- The lower shell of a drone's fuselage under the wing, round the fuel tank.
- Datum: x from the nose, z from the ground. It runs from x 1,135 to 1,870.
- Section at both ends: half width 285 at z 740, belly z 385, flat to y ±172. The front shell laps inside it; the rear edge is glued to half of a 9 mm frame.
- A tank on its carrier, 526 long and 322 wide, passes through the belly, centred at x 1,464. A door laps the edge by 10 mm.
- A landing leg is clamped under it by four M8 bolts at x 1,770 and 1,810, y ±55, against a wooden block inside.
- A 55 mm wing spar crosses at x 1,360, z 758.
- Petrol splashes, rain, -20 to +40 °C.
- 40 a year.

Both ends have the same section, so the shell is a straight trough. That makes a simple forming plug, and forming suits forty shells a year better than laid-up ones. The material is 1.5 mm ASA sheet, which stands weather. ASA doesn't stand petrol, so the shell gets a fuel-proof coat.

The sides lean in by about 4.6° below the upper edge and then round into the belly, so the shell comes off the plug without a split tool.

The belly opening is 529 x 324 with 12 mm corners, 1 to 1.5 mm clear of the load on each side. The leg's four holes are 9 mm; the bolts clamp the sheet between leg and block, so it carries no bending. The spar lies mostly above the rim, so a 58 mm cutter leaves only a notch about 11 deep in each side.

The model, in build123d:

```python
"""Centre hull."""

import math
from build123d import *

SIDES = (-1, 1)  # left, right
HULL_WALL, BOND = 1.5, 0.15
WING_Z = 740
BELLY_Z = 385
SEAM_X = 1135
CONE_X = 1870
HULL_W = 285
BELLY_W = 172
HULL_LEAN = 0.08
RIM_BEVEL = 0.02
SPAR_X = 1360
SPAR_Z = 758
JOINER_D = 55
LEG_XS = (1000, 1790)
LEG_BOLTS = [(x, y) for x in (-20, 20) for y in (-55, 55)]
LEG_BOLT_HOLE = 9
PLY = 6
KEEL_Y = 168
FLOOR_Z = 405
TANK_X = 1464
TANK_L = 526
TANK_PLAY = 1.5
BAY_R = 12
TANK_WAY_L = TANK_L + 2 * TANK_PLAY
BELLY_WAY_W = 2 * (KEEL_Y - PLY)


def steps(a, b, count):
    return [a + (b - a) * k / count for k in range(count + 1)]


def bezier(poles, t):
    return tuple((1 - t) ** 3 * a + 3 * t * (1 - t) ** 2 * b + 3 * t * t * (1 - t) * c + t ** 3 * d for a, b, c, d in zip(*poles))


def both_sides(run):
    """A run from the rim to the flat, the flat, and the run's mirror image."""
    back = [(-u, v) for u, v in run[::-1]]
    return [run, [run[-1], back[0]], back]


def bilge(w, chine, keel, flat, lean=HULL_LEAN):
    h = chine - keel
    return both_sides([bezier([(w, chine), (w - lean * 0.58 * h, chine - 0.58 * h), (flat + 0.7 * (w - flat), keel), (flat, keel)], t) for t in steps(0, 1, 10)])


def centre_hull_line(x):
    return bilge(HULL_W, WING_Z - BOND, BELLY_Z, BELLY_W)


def inset(line, x, side, depth, plate=0.0, rim=True):
    """The runs of line(x), moved inward by depth square to the surface, and so that a plate of that thickness fits."""
    runs = line(x)
    points, ahead, behind = ([r[0][0]] + [p for run in r for p in run[1:]] for r in (runs, line(x + 0.05), line(x - 0.05)))
    normals = [(side * (a[1] - b[1]) / math.dist(a, b), side * (b[0] - a[0]) / math.dist(a, b)) for a, b in zip(points, points[1:])]
    moved = []
    for k, p in enumerate(points):
        a, b = normals[max(k - 1, 0)], normals[min(k, len(normals) - 1)]
        size = math.hypot(a[0] + b[0], a[1] + b[1])
        n = ((a[0] + b[0]) / size, (a[1] + b[1]) / size)
        slope = sum((f - g) * m for f, g, m in zip(ahead[k], behind[k], n)) / 0.1
        d = (depth * math.hypot(1, slope) + plate / 2 * abs(slope)) * (2 / size if size < 1.9 else 1)
        moved.append((p[0] + d / n[0], p[1] + side * depth * RIM_BEVEL) if rim and k in (0, len(points) - 1) else (p[0] + d * n[0], p[1] + d * n[1]))
    starts = [sum(len(r) - 1 for r in runs[:k]) for k in range(len(runs))]
    return [moved[s:s + len(r)] for s, r in zip(starts, runs)]


def backward(runs):
    return [run[::-1] for run in runs[::-1]]


def closed(runs, put=lambda u, v: (u, v, 0)):
    """A closed wire through the runs: splines, with straight lines where they are short or don't meet."""
    edges = []
    for run, following in zip(runs, runs[1:] + runs[:1]):
        points = [Vector(put(*p)) for p in run]
        edges.append(Edge.make_line(*points) if len(run) == 2 else Edge.make_spline(points, parameters=list(range(len(run)))))
        if math.dist(run[-1], following[0]) > 1e-6:
            edges.append(Edge.make_line(points[-1], put(*following[0])))
    return Wire(edges)


def along_x(x, u, v):
    return Vector(x, u, v)


def lofted(section, stations, put):
    return Solid.make_loft([closed(section(x), lambda u, v: put(x, u, v)) for x in stations], ruled=len(stations) == 2)


def skin(line, stations, side, wall, put=along_x, sunk=lambda x: 0, rim=True, loft=lofted):
    """A shell of even wall under the line; sunk lowers it for a lap."""
    return loft(lambda x: inset(line, x, side, sunk(x), rim=rim) + backward(inset(line, x, side, sunk(x) + wall, rim=rim)), stations, put)


FLIP = Rot(180, 0, 0)


def through(place, d, reach=4):
    return place * Pos(0, 0, reach), d, 2 * reach


def bores(holes):
    return [place * Solid.make_cylinder(d / 2, depth, Plane((0, 0, -depth))) for place, d, depth in holes]


def leg_holes(x, frame):
    return [through(frame.inverse() * Pos(x + u, v, BELLY_Z) * FLIP, LEG_BOLT_HOLE) for u, v in LEG_BOLTS]


CENTRE_HULL_HOLES = leg_holes(LEG_XS[1], Pos()) + [through(Pos(SPAR_X, hand * HULL_W, SPAR_Z) * Rot(-90 * hand, 0, 0), JOINER_D + 3, 8) for hand in SIDES]


def centre_hull_shell():
    return skin(centre_hull_line, [SEAM_X + BOND, CONE_X], -1, HULL_WALL)


def make_tank_opening(width=BELLY_WAY_W):
    with BuildSketch() as opening:
        with Locations((TANK_X, 0)):
            RectangleRounded(TANK_WAY_L, width, BAY_R)
    return opening.sketch


with BuildPart() as hull:
    add(centre_hull_shell())
    extrude(make_tank_opening(), amount=FLOOR_Z, mode=Mode.SUBTRACT)
    add(bores(CENTRE_HULL_HOLES), mode=Mode.SUBTRACT)

result = hull.part
```
